Halfway along a loading ramp, three feet hang below it and rest on the ground while a machine drives up. They need a common sole.

- The feet are 60 mm wide, with centres at 0 and 340 mm to either side of the ramp's middle. The ramp is 740 mm wide.
- Each foot has a flat underside about 107 mm long, in the ramp's direction. At both ends of the flat the foot curves up, with an outside radius of 15 mm. All three flats lie in one plane, parallel to the ground.
- With the ramp's tip down on level ground, these undersides are 13 mm above it. The tip must land first, and the sole only when the ramp bends under load.
- Load: up to 245 kN over the three feet, on paved or well compacted ground.
- The sole is scraped, wetted and salted.
- The feet are of weldable steel. 400 a year.

The 13 mm gap sets the thickness. An 8 mm plate leaves 5 mm of air, so on level ground the tip touches first. Where the ground under the sole stands more than 5 mm proud, the driver has to pack the tip up.

The sole is a plain rectangle of S355, laser-cut, 740 x 139 mm. It is as wide as the ramp, so it joins all three feet and keeps them from spreading. Lengthwise it stands out about 16 mm beyond the feet's flat undersides at each end. The feet curve up over this ledge, so the end welds fill the groove between bend and plate. Fillet welds run along those sides of the feet that have plate beside them.

On concrete the load passes straight down under the feet: 245,000 / (3 x 60 x 107) = 13 MPa, which sound concrete bears. I do not count on the 280 mm of plate between them, since 8 mm would bend there long before it spread 245 kN. 
On asphalt and compacted ground the sole alone misses the brief. Well compacted gravel bears about 0.5 MPa, and even the whole sole, evenly loaded, would press with 245,000 / (740 x 139) = 2.4 MPa. Each ramp therefore needs spreader pads to lay under the sole, at least 245,000 / 0.5 = 490,000 mm² in all. I ask the trailer's designer to supply three with each ramp, one for each foot: S355 plate, 340 x 640 x 20 mm, laid edge to edge with the 640 mm along the ramp. Soft ground needs larger ones.

The pads are thicker than the 5 mm gap, so I also ask for a hardwood plank to lay under each tip, 740 x 250 x 45 mm. The feet stand 1.28 m from the ramp's hinge and the tip 2.73 m, so the plank lifts the sole by 45 x 1.28 / 2.73 = 21 mm. It then hangs 5 + 21 - 20 = 6 mm clear of the pads, and the tip still lands first.

On the plank the ramp lies about 1° flatter, so the sole comes down on its edge toward the hinge, up to 70 mm off the middle of the pads. That leaves 640 - 2 x 70 = 500 mm of each pad's length to bear evenly, at 245,000 / (3 x 340 x 500) = 0.48 MPa. Each pad bends at up to about 240 MPa, and its steel yields at 345 MPa. A pad weighs 34 kg, so a trailer with two ramps needs room to stow 205 kg of them. Pads and planks are loose, and the model below is the sole alone.

The model, in CadQuery:

```python
"""Foot sole."""

import math
import cadquery as cq

PLATE = 8
RAMP_W = 740
DROP = 18.5
FOOT_TOE = (1428, 1545)


def cos(angle):
    return math.cos(math.radians(angle))


result = cq.Workplane("XY").box((FOOT_TOE[1] - FOOT_TOE[0]) / cos(DROP) + 16, RAMP_W, PLATE)
```
